- Clamps the outer rings of a bearing pair in its housing, against a shoulder behind them.
- Datum: the rings' front face, outward positive, mm.
- Rings: 28 outside; the outer ring's bore is 22.8, and nothing inside that may be touched.
- Housing: bore 28 H7, front face at +2, four M4 tapped on a 36 circle, for screws tightened to 1 N m.
- A turning collar, 17 across, passes through the middle; a lock nut, 23 across, turns from +8 outward.
- An end plate surrounds it with a 44 mm hole.
- Each ring may be up to 0.25 narrow, and the pair must still be clamped.
- Thrust on it: 1,075 N outward.
- 1,000 a year, for dry rooms.

A round part with a spigot, face and bore that must run true is turned in one chucking, here from C45 bar, then drilled in a jig and blackened.

The spigot, 27.95 +0/-0.05 across, enters the bore and presses the rings. The general tolerance of ISO 2768-m, ±0.2, would let it come out at 28.15, too big for the bore; with its own it always has at least 0.05 of room. Its end is relieved to 23.5, so it touches outer ring only. It is 3 long where the housing leaves 2, so the flange stands 1 off the housing and the screws always pull on the rings. With both rings 0.25 narrow, 0.5 of that gap remains.

The flange is 4 thick and 43 across, 0.5 clear of the end plate all round, and ends 1 short of the lock nut. The thrust gives 1,075 / 4 = 270 N per M4, well below what the screws are tightened to: 1 N m gives about 1 / (0.2 x 0.004) = 1,250 N each. The 18 mm bore leaves 0.5 round the collar, a narrow gap that keeps coarse dirt out without rubbing.

The model, in build123d:

```python
"""Bearing retainer. z = 0 is the flange's inner face, 3 outward of the rings' front face, and z points outward.

The constants in Y count inward instead, and put the rings' front face at PAIR_Y.
"""

import math
from build123d import *

CLEAR = {3: 3.4, 4: 4.5, 5: 5.5, 6: 6.6}
LEAD_IN = 0.5
PLATE_T = 18
PLATE_WALL = 8
BACK_Y = PLATE_WALL - PLATE_T
PAIR_Y = -7.5
HOUSING_FRONT = BACK_Y + 0.5  # clear of the end plate
ABUTMENT_D = 23.5
RETAINER_D, RETAINER_T, RETAINER_PCD, RETAINER_BORE = 43, 4, 36, 18
RETAINER_GAP = 1  # the flange stays off the housing even with both rings 0.25 narrow
SPIGOT_D = 27.95  # +0/-0.05, to enter the housing's 28 H7
SPIGOT_RELIEF = 1
SPIGOT_L = PAIR_Y - HOUSING_FRONT + RETAINER_GAP
UP = (Align.CENTER, Align.CENTER, Align.MIN)
DOWN = (Align.CENTER, Align.CENTER, Align.MAX)
TO_FLOOR = Rot(180, 0, 0)


def on_circle(diameter, count=4, start=45):
    turns = [math.radians(start + 360 * k / count) for k in range(count)]
    return [(diameter / 2 * math.cos(a), diameter / 2 * math.sin(a)) for a in turns]


def drill(places, d, depth):
    with Locations(*places):
        Cylinder(d / 2, depth, align=DOWN, mode=Mode.SUBTRACT)


def from_above(points, z):
    return [Pos(x, y, z) for x, y in points]


with BuildPart() as retainer:
    Cylinder(RETAINER_D / 2, RETAINER_T, align=UP)
    Cylinder(SPIGOT_D / 2, SPIGOT_L, align=DOWN)
    rims = retainer.edges().filter_by(GeomType.CIRCLE).sort_by(Axis.Z)
    chamfer([rims[0], rims[-1]], LEAD_IN)
    Hole(RETAINER_BORE / 2)
    drill([Pos(0, 0, -SPIGOT_L) * TO_FLOOR], ABUTMENT_D, SPIGOT_RELIEF)  # it bears on the outer ring only
    drill(from_above(on_circle(RETAINER_PCD), RETAINER_T), CLEAR[4], RETAINER_T)

result = retainer.part
```
